This part holds the motor of an axial fan, surrounds its impeller and fixes both under a steel plate. 16,000 a year; it must not feed a flame.

Datum: centre of the intake face, which lies against the plate; depths run toward the outlet.
- Four thread-forming 5 mm screws come through the plate on a 105 mm square and reach 10.9 mm deep.
- Room: 123 mm square, 40 mm deep.
- Impeller: 113 mm diameter, blades from 3.5 to 30 mm deep.
- Motor foot: at 32.5 mm depth, with an 8 mm spigot and three M3 threads on a 10 mm radius. The M3 × 8 screws enter from the outlet side; their heads are 2.4 mm high.
- The lead's plug, 12 × 3.8 mm, must pass to the outlet side and the four wires leave at one side, clear of the blades.
- Motor and impeller weigh 236 g and turn at 4,200 rpm.

At 16,000 a year this is an injection moulding, in flame-retardant PBT with 30% glass for stiffness. The two mould halves meet at the throat, and four slides form the waist between the corner posts.

The throat is 115 mm in diameter, 1 mm clear of the blade tips at its narrowest, and flares at both ends. The 10 mm posts have drafted pilot holes, 4 mm at mid-depth and 4.4 mm at the faces.

The motor shakes at 70 Hz, so its mount must ring well above that. Four struts, 5.5 mm deep, carry a base 3 mm thick. I estimate 124 Hz, to be tested. The struts lie 2.5 mm below the blades, and a 2.5 mm recess under the base hides the screw heads.

Three struts are 4 mm wide. The fourth is 9 mm, with a 5.4 mm groove for the wires and a small finger that keeps them in. The plug passes a window of 14 × 6 mm.

CAD program (CadQuery, mm):

```python
"""Fan frame. Barrel between two square flanges; four struts carry the motor's base on the outlet side."""

import cadquery as cq

FAN, FAN_H, FAN_HOLES, FAN_PILOT, FAN_CORNER = 120, 38, 105, 4, 5
THROAT_R, BARREL_R, FLARE_R, FLARE_FLATS, DRAFT = 57.5, 59.7, 63, 117.5, 1
FLANGE = [(BARREL_R, -5.5), (FLARE_R + 0.5, -2.8), (85, -2.2)]  # (r, z) of its back, drafted for the slides
WAIST = FLANGE[::-1] + [(r, -FAN_H - z) for r, z in FLANGE]
POST_D, RIB_T, OUTLET_FLARE_H = 10, 2, 4.5
STRUT_H, STRUT_W, BASE_T = 5.5, 4, 3
THROAT_Z = STRUT_H - FAN_H
STRUT_Y, LEAD_STRUT_W, GROOVE_W = 20, 9, 5.4
PLUG_WINDOW, PLUG_WINDOW_X = (14, 6), -3  # passes the lead's plug, 12 x 3.8
KEEPER_X, KEEPER_W, KEEPER_T = -44, 4, 1
HUB_D = 55
SPIGOT_D = 8
MOTOR_SCREW_R = 10

MIDDLE = (0, 0, -FAN_H / 2)

flats = (
    cq.Workplane("XY", origin=MIDDLE)
    .rect(FLARE_FLATS - 0.7, FLARE_FLATS - 0.7)
    .extrude(FAN_H / 2, taper=-DRAFT)
    .mirror("XY", MIDDLE, union=True)
)
mouths = (
    cq.Workplane("XZ")
    .polyline([(0, 0), (0, -FAN_H), (FLARE_R, -FAN_H), (THROAT_R + 0.1, OUTLET_FLARE_H - FAN_H), (THROAT_R, THROAT_Z),
               (THROAT_R + 0.3, -4), (FLARE_R, 0)])
    .close()
    .revolve(360, (0, 0, 0), (0, 1, 0))
    .intersect(flats)
)

frame = (
    cq.Workplane("XZ")
    .polyline([(0, -FAN_H), (0, 0), (WAIST[0][0], 0), *WAIST, (WAIST[0][0], -FAN_H)])
    .close()
    .revolve(360, (0, 0, 0), (0, 1, 0))
)

# corner posts, each tied to the barrel by a rib
post = (
    cq.Workplane("XY", origin=(FAN_HOLES / 2 ** 0.5, 0, 0))
    .circle(POST_D / 2)
    .extrude(-FAN_H)
    .polyline([(-3.2, 3.8), (-6.8, RIB_T / 2), (-16, RIB_T / 2), (-16, -RIB_T / 2), (-6.8, -RIB_T / 2), (-3.2, -3.8)])
    .close()
    .extrude(-FAN_H)
)
for angle in (45, 135, 225, 315):
    frame = frame.union(post.rotate((0, 0, 0), (0, 0, 1), angle))

outline = (
    cq.Workplane("XY", origin=MIDDLE)
    .placeSketch(cq.Sketch().rect(FAN + 0.5, FAN + 0.5).vertices().fillet(FAN_CORNER))
    .extrude(FAN_H / 2, taper=DRAFT)
    .mirror("XY", MIDDLE, union=True)
)
pilots = (
    cq.Workplane("XY", origin=MIDDLE)
    .rarray(FAN_HOLES, FAN_HOLES, 2, 2)
    .circle(FAN_PILOT / 2)
    .extrude(FAN_H / 2, taper=-0.6)
    .mirror("XY", MIDDLE, union=True)
)
frame = frame.intersect(outline).cut(mouths).cut(pilots)

# struts and base
base = cq.Workplane("XY", origin=(0, 0, THROAT_Z)).circle(HUB_D / 2).extrude(-STRUT_H, taper=DRAFT)
strut_length = FAN / 2 - 0.6
strut_plane = cq.Workplane("XY", origin=(-strut_length / 2, STRUT_Y, THROAT_Z))
strut = strut_plane.rect(strut_length, STRUT_W).extrude(-STRUT_H, taper=DRAFT)
lead_strut = (
    cq.Workplane("XY", origin=(-strut_length / 2, STRUT_Y, THROAT_Z))
    .rect(strut_length, LEAD_STRUT_W)
    .extrude(-STRUT_H, taper=DRAFT)
)
base = base.union(lead_strut)
for angle in (90, 180, 270):
    base = base.union(strut.rotate((0, 0, 0), (0, 0, 1), angle))
frame = frame.union(base)

# recess for the screw heads, groove for the leads
recess = (
    cq.Workplane("XY", origin=(0, 0, THROAT_Z - BASE_T))
    .circle(HUB_D / 2 - 2)
    .extrude(BASE_T - STRUT_H)
    .moveTo(-(FAN / 2 + 1) / 2, STRUT_Y)
    .rect(FAN / 2 + 1, GROOVE_W)
    .extrude(BASE_T - STRUT_H)
)
windows = (
    cq.Workplane("XY", origin=(0, 0, THROAT_Z))
    .circle(SPIGOT_D / 2 + 0.1)
    .polarArray(MOTOR_SCREW_R, 0, 360, 3)
    .circle(1.7)
    .moveTo(KEEPER_X, STRUT_Y)
    .rect(KEEPER_W + 1, GROOVE_W)
    .extrude(-BASE_T)
)
plug_window = (
    cq.Workplane("XY", origin=(PLUG_WINDOW_X, STRUT_Y, THROAT_Z))
    .rect(*PLUG_WINDOW)
    .extrude(-BASE_T)
    .edges("|Z")
    .fillet(0.5)
)
frame = frame.cut(recess).cut(windows).cut(plug_window)

# a finger under the groove's window at KEEPER_X keeps the leads in
keeper = (
    cq.Workplane("XY", origin=(KEEPER_X, STRUT_Y - GROOVE_W / 2 + 1.4, -FAN_H))
    .box(KEEPER_W, GROOVE_W - 1.4, KEEPER_T, centered=(True, False, False))
)

result = frame.union(keeper)
```
